- Four of these hold a linear actuator in front of a carrying bar. We build 100 such struts a year, so 400 pieces.
- Datum: the actuator's axis. x points out to its side and y forward.
- Actuator: 42 mm square. Each side face, at x = 21 mm, has a slot along its middle for a square M5 nut, 1.6 mm below the face.
- The bar's front face lies at y = −24 mm, 3 mm behind the actuator. A steel angle, 25 mm wide and 3 mm thick, lies in that plane on the bar's side. Its free hole is at x = 33 mm and takes an M6 × 12 screw from behind.
- Load: 279 N of thrust along the axis, shared by the four, plus its 39 mm offset from the bar's centre.

The piece turns a corner: it is bolted to the actuator's side and offers a thread to an angle behind. A small 6061 block, milled all round and left bare, does that without any bend that could spring.

It is 24 mm wide, so its middle lies at x = 33 mm, on the angle's hole. The M6 thread there is 12 mm deep, and the screw uses 9 mm of it after the 3 mm angle. A 5.5 mm hole runs across at the actuator's centre line for an M5 × 30 screw, which reaches 6 mm past the face and so right through the nut. The two holes stay about 5 mm apart at the drill's point.

The block is 25 mm high, as wide as the angle, and 54 mm long, ending 9 mm in front of the actuator. Each one carries about 70 N of thrust by friction under its screw, so strength doesn't size it; the screws do.

The part in build123d (millimetres):

```python
"""Clamp block. x runs out from the actuator's side face, so x = 0 here is x = 21 in the brief. The strut bar lies behind it at -y."""

from build123d import *

BAR = 30
HALF = BAR / 2
CLEAR = {3: 3.4, 4: 4.5, 5: 5.5, 6: 6.6, 8: 9}
STRUT_OFFSET = 39
STRUT_FACE = STRUT_OFFSET - HALF
BLOCK_W = 24
BLOCK_L = 54
BLOCK_H = 25
UP = (Align.CENTER, Align.CENTER, Align.MIN)
X = Vector(1, 0, 0)
Y = Vector(0, 1, 0)


def frame(origin, z, x=None):
    return Location(Plane(origin, x_dir=x, z_dir=z))


def turned(*outline):
    """The half section of a round piece as (radius, z), to be revolved about Z."""
    with BuildSketch(Plane.XZ) as half:
        Polygon(*outline, align=None)
    return half.sketch


BLOCK_TAP = 12


def tapped(place, size, depth, core):
    """A blind tapped hole that runs down from place: the thread at its major diameter, then the tap drill's lead and point."""
    drilled = depth + 3 * (size - core)
    with BuildPart() as hole:
        revolve(turned((0, 0), (size / 2, 0), (size / 2, -depth), (core / 2, -depth), (core / 2, -drilled), (0, -drilled - 0.18 * core)), Axis.Z)
    return place * hole.part


with BuildPart() as block:
    with Locations((0, -STRUT_FACE, 0)):
        Box(BLOCK_W, BLOCK_L, BLOCK_H, align=(Align.MIN, Align.MIN, Align.CENTER))
    with Locations(frame((0, 0, 0), X)):
        Cylinder(CLEAR[5] / 2, BLOCK_W, align=UP, mode=Mode.SUBTRACT)
    add(tapped(frame((BLOCK_W / 2, -STRUT_FACE, 0), -Y), 6, BLOCK_TAP, 5), mode=Mode.SUBTRACT)

result = block.part
```
